We need a ceiling for a clean chamber that spreads 750 m³/h of filtered air evenly downward. It hangs on eight pillars with M4 threads in their lower ends. From the middle of their pattern they stand at ±403.5 mm across, and at ±72 and ±215 mm fore and aft. Walls are at ±415.5 mm. A panel stands 304 mm in front, and lamp holders begin 280 mm behind. Above the pillars' ends there is 30 mm up to the filter deck, but only 15 mm under two rails that run across 271 mm in front and behind. It comes down at every filter change, is wiped with 70% ethanol and is lit by UV. Make 400 a year.

The panel has to cover nearly the whole ceiling and still resist the air enough to even it out. I make it 828 x 576 mm, centred 10 mm forward of the pillars so that it clears the lamp holders.

It has 376 slots of 88 x 4 mm in 8 columns and 47 rows. They open about 0.131 m², 27% of the panel, so 0.208 m³/s passes at 1.6 m/s. Webs of 8 and 11 mm keep the sheet flat.

Identical slots suit a turret punch with very few tools. The material is 1.2 mm 304, passivated, which stands ethanol and UV without a coating to chip.

The long edges fold up 15 mm to stiffen the span. Measured from the sheet's underside, that leaves 1.2 mm below the rails. Eight 4.5 mm holes take M4 screws from below, so one person can take it down.

CAD program (CadQuery, mm):

```python
"""Diffuser, as it hangs. The middle of the pillars' pattern, level with their lower ends, is at (0, -330, 1210); the front is toward -Y."""

import cadquery as cq

T = 1.2
CEILING = 1210
CHAMBER = 30
SHELF_RAIL = 15
FILTER_Y = -330
CLAMP_X = 403.5
DIFFUSER, DIFFUSER_Y, DIFFUSER_SLOTS, DIFFUSER_PITCH, DIFFUSER_SLOT_L = (828, 576), -340, (8, 47), (99, 12), 88
SLOT_W = 4
PILLARS = [(s * CLAMP_X, FILTER_Y - DIFFUSER_Y + y) for s in (-1, 1) for y in (-215, -72, 72, 215)]
CLEAR_M4 = 4.5

x, y = DIFFUSER
lip = CHAMBER - SHELF_RAIL

inside = (
    cq.Workplane("XY", origin=(0, DIFFUSER_Y, CEILING))
    .box(x, y - 2 * T, lip, centered=(True, True, False))
    .edges("|X and <Z")
    .fillet(T)
)
diffuser = (
    cq.Workplane("XY", origin=(0, DIFFUSER_Y, CEILING - T))
    .box(x, y, lip, centered=(True, True, False))
    .edges("|X and <Z")
    .fillet(2 * T)
    .cut(inside)
)

# Round holes for the M4 screws
diffuser = diffuser.pushPoints(PILLARS).circle(CLEAR_M4 / 2).cutBlind(2 * T)

# A field of slots that lie along x
diffuser = diffuser.rarray(*DIFFUSER_PITCH, *DIFFUSER_SLOTS).slot2D(DIFFUSER_SLOT_L, SLOT_W).cutBlind(2 * T)

result = diffuser
```
